Inside the control cabinet of a robot cell, one panel carries all the electrical units, 25 kg in total, and is fitted through the cabinet's front opening, 842 mm wide and 1,472 mm high. It rests on six bosses with M6 screws, 330 mm either side of the cabinet's centre line at 550, 1,125 and 1,700 mm above the floor. Each unit hangs on two M5 screws, one above the other: three main drives (100 mm wide, screws 270 apart), four small drives and a height controller (55, 190), a motion controller (200, 180), a safety controller (90, 130), a power supply (85, 145), two contactors (55, 115) and a main switch (72, 115); three earth wires with M5 lugs also end here, and 60 panels are needed a year.

Units are screwed on and changed from the front only, so every thread has to be held in the panel itself. In 3 mm sheet that means blind rivet nuts: 28 holes of 7 mm, two for each of the 14 units.

The panel is laser-cut from galvanised steel, 830 x 1,250 mm. That passes the opening with 6 mm each side and covers all six bosses. The zinc conducts, so the earth lugs need no paint scraped off. Their three clinch studs sit in reamed 5 mm holes.

The units stand in three rows. The drives and the height controller are at the top, centred 1,450 mm above the floor, so the drives' heat doesn't rise through the others. The other controllers and the power supply follow at 1,000 mm, the contactors and main switch at 700 mm. Drives of one size stand 10 mm apart.

CAD program (OpenSCAD, mm):

```openscad
// Gear plate.

$fn = 96;

LEG_Y = 330;
GEAR_PLATE_HALF = 415;
GEAR_PLATE_Z = [500, 1750];
GEAR_PLATE_T = 3;
GEAR_PLATE_SCREWS = [550, 1125, 1700];
PLATE_EARTH = [for (z = [570, 545, 520]) [110, z]];
CONTROL_GEAR = [  // height, height above the floor, places across the plate
    [250, 1450, [-240, -130, -20]],      // Main axis drive
    [170, 1450, [70, 135, 200, 265]],    // Small axis drive
    [170, 1450, [380]],                  // Height controller
    [160, 1000, [-180]],                 // Motion controller
    [110, 1000, [40]],                   // Safety controller
    [125, 1000, [200]],                  // Power supply
    [95, 700, [-120, -40]],              // Contactor
    [95, 700, [200]],                    // Main switch
];
CLEAR_M6 = 6.6;
RIVET_NUT_M5 = 7;  // hole
EARTH_HOLE = 5;
CORNER_RADIUS = 5;
eps = 0.01;

function both(half) = [-half, half];

GEAR_SCREWS = [
    for (gear = CONTROL_GEAR, y = gear[2], dz = both(gear[0] / 2 + 10))
        [y, gear[1] + dz]
];
CABINET_SCREWS = [for (y = both(LEG_Y), z = GEAR_PLATE_SCREWS) [y, z]];

// A rectangle with rounded corners.
module oblong(x, y, radius) {
    offset(r = radius)
        offset(delta = -radius)
            translate([x[0], y[0]])
                square([x[1] - x[0], y[1] - y[0]]);
}

module holes(d, spots) {
    for (p = spots)
        translate([p[0], p[1], -eps])
            cylinder(d = d, h = GEAR_PLATE_T + 2 * eps);
}

difference() {
    linear_extrude(GEAR_PLATE_T)
        oblong(both(GEAR_PLATE_HALF), GEAR_PLATE_Z, CORNER_RADIUS);
    holes(CLEAR_M6, CABINET_SCREWS);
    holes(RIVET_NUT_M5, GEAR_SCREWS);
    holes(EARTH_HOLE, PLATE_EARTH);
}
```
